Two of these per rover, 40 a year, hold up the front of a removable lid and clamp the deck below it.

The deck is 2 mm thick with a 4.5 mm hole. Under it stands a standoff tapped M4, with 12 mm of thread free. The lid's lowest face is 32 mm above the deck's top. An M4 x 8 screw comes down through 4 mm of lid into the post, and is undone often.

Watch three neighbours. At one post the end of an M2 sensor screw, 14 mm above the deck, stops 3 mm ahead of the axis and 2.5 mm to its side. At the other a screw head, 21 mm up, stands 3.9 mm behind the axis, and the side of a sensor's 17 mm barrel, its middle also 21 mm up, is 3.5 mm to the side of the axis. All three hang from the lid and lift past the post with it. People will pick the rover up by its lid, so allow 10 N of pull on a single post. It is used in dry rooms.

The post has to clamp the deck when it is screwed in and then stay put while the lid's screw comes and goes. So it is one turned piece: an M4 stud, a hexagon foot to tighten by, and a tapped head. Undoing the lid's screw also turns the post the way it unscrews, so the stud goes in with a thread locker that is safe on the acrylic deck. The lid's screw gets none.

Free-cutting steel, zinc plated, suits small threads. It starts as 7 mm hexagon bar, but a full hexagon would hit the sensor's screw. Above a 3.2 mm high foot I turn the shank down to 4.5, which leaves about 1.2 mm.

The head widens to 6 mm over 10 mm, for a 1 mm wall round the M4 thread. It can't be wider: as the lid lifts, the barrel and the end of the sensor's screw each pass the head with only about 0.5 mm to spare. The thread is 7.2 deep, and the screw enters 4 mm. The stud is 8 long, so 6 mm enters the standoff. Its 3 mm relief lies inside the deck's thickness and lets the foot seat flat. The relief is the weakest section: 10 N over 7.1 mm² is 1.4 MPa.

The model, in CadQuery:

```python
"""Front post."""

import math

import cadquery as cq

TAP_DRILL, TAP_RUNOUT = {3: 2.5, 4: 3.3}, 1.5
NUT = {2: (4, 1.6), 3: (5.5, 2.4), 4: (7, 3.2), 6: (10, 3.2), 8: (10, 2)}  # ISO 4032, M6 ISO 4035, M8 a panel nut: across flats, height
SHEET = 2
BOTTOM_Z = 12  # underside of each plate
BELLY_GAP, DECK_GAP = 25, 18
LOWER_Z = BOTTOM_Z + SHEET + BELLY_GAP
UPPER_Z = LOWER_Z + SHEET + DECK_GAP
TOP_Z = 95
POST_SHANK = 4.5
POST_STUD, POST_RELIEF = 8, (3, 1.5)  # M4; diameter and width of the thread's relief
POST_HEAD, POST_TAPER = (6, 10), 2  # diameter, length
POST_THREAD, POST_CHAMFER = 7.2, 0.5  # M4, in the head
ANGLE_WALL = 2

REAR_POST_L = TOP_Z - UPPER_Z - SHEET
FRONT_POST_L = REAR_POST_L - ANGLE_WALL  # the lid is thicker by ANGLE_WALL over the front posts
length = FRONT_POST_L

(flats, foot), (head_d, head_l), (relief_d, relief_w) = NUT[4], POST_HEAD, POST_RELIEF
turned = (
    cq.Workplane("XZ")
    .polyline([(0, -POST_STUD), (2 - POST_CHAMFER, -POST_STUD), (2, POST_CHAMFER - POST_STUD), (2, -relief_w), (relief_d / 2, -relief_w), (relief_d / 2, 0),
               (flats / 2, 0), (flats / 2 + 1, 1), (flats / 2 + 1, foot), (POST_SHANK / 2, foot), (POST_SHANK / 2, length - head_l - POST_TAPER),
               (head_d / 2, length - head_l), (head_d / 2, length), (0, length)])
    .close()
    .revolve(360, (0, 0), (0, 1))
)
post = (
    cq.Workplane("XY")
    .workplane(offset=-POST_STUD)
    .polygon(6, flats / math.cos(math.pi / 6))
    .extrude(POST_STUD + length)
    .intersect(turned)
    .faces(">Z").workplane()
    .cskHole(4, 4.3, 90, depth=POST_THREAD)  # M4
    .faces(">Z").workplane()
    .hole(TAP_DRILL[4], POST_THREAD + TAP_RUNOUT)
)

result = post
```
